Design the rope wheel for an exoskeleton's joint drive. Sixteen go into each machine, 1,600 a year.

- Rope: 3 mm, high-modulus fibre, covered. It must arrive on a line 22 mm from the wheel's axis. It likes at least 8 to 10 of its own diameters.
- Pull: 0.74 kN in steady work, 1.7 kN at the motor's limit, 2.25 kN before a knee's brake slips. The rope turns back on itself, so the bearing sees about 3.5 kN at the motor's limit and 4.5 kN at the brake's.
- Bearing: drawn-cup needle bearing HK1812, 24 mm outside, 12 mm long, to be pressed in.
- Side room at the hub: 12.2 mm between the axle's collar and a housing boss.
- Radial room: a wall 24.6 mm from the axis, which also keeps a slack rope from jumping off.
- The wheel turns back and forth with every step, indoors, without lubrication of the rope.

The rope line fixes the pitch radius at 22 mm. The pitch circle is thus 44 mm across, which is 14.7 rope diameters and easy on the fibre. The round shape and 1,600 pieces a year suit turning from 7075 bar. Hard anodising gives the groove a skin that the rope doesn't wear.

The groove has a 1.6 mm radius, just over the rope's 1.5, so the rope is cradled without being pinched. In steady work it presses with 740 / (22 × 3) = 11 MPa. The flanks open by 15° and let the rope run in slightly askew.

The rim stands 1.1 mm above the pitch circle, at 23.1 mm. That leaves 1.5 mm to the wall, half a rope, so a slack rope can't slip between.

Only the hub needs the bearing's width. It is 11.8 mm wide with a 2 mm wall round the cup; the web and rim are 5 mm, which keeps the wheel light.

The part in OpenSCAD (millimetres):

```openscad
// Sheave.

$fn = 96;

ROPE_D = 3;
SHEAVE_R = 22;
GROOVE_R = 1.6;
FLARE = 15;
RIM_RISE = 1.1;
SHEAVE_RIM = SHEAVE_R + RIM_RISE;
SHEAVE_BORE = 24;
SHEAVE_W = 12;

function polar(r, angle, about = [0, 0]) = about + r * [cos(angle), sin(angle)];

SHEAVE_SIDE = [[SHEAVE_RIM, 2.5], [14.5, 2.5], [14, SHEAVE_W / 2 - 0.1]];
SHEAVE = [
    [SHEAVE_BORE / 2, 0.1 - SHEAVE_W / 2],
    for (i = [len(SHEAVE_SIDE) - 1 : -1 : 0]) [SHEAVE_SIDE[i][0], -SHEAVE_SIDE[i][1]],
    each SHEAVE_SIDE,
    [SHEAVE_BORE / 2 + 0.3, SHEAVE_W / 2 - 0.1],
    [SHEAVE_BORE / 2, SHEAVE_W / 2 - 0.4]
];

// A round seat for the rope, with open flanks.
module rope_groove(floor_r, z, r = GROOVE_R) {
    centre = [floor_r + r, z];
    high = polar(r, 90 + FLARE, centre);
    low = polar(r, -90 - FLARE, centre);
    steps = 32;
    polygon([
        for (i = [0 : steps]) polar(r, 90 + FLARE + i * (180 - 2 * FLARE) / steps, centre),
        polar(2, -FLARE, low),
        polar(2, FLARE, high)
    ]);
}

rotate_extrude()
    difference() {
        polygon(SHEAVE);
        rope_groove(SHEAVE_R - ROPE_D / 2, 0);
    }
```
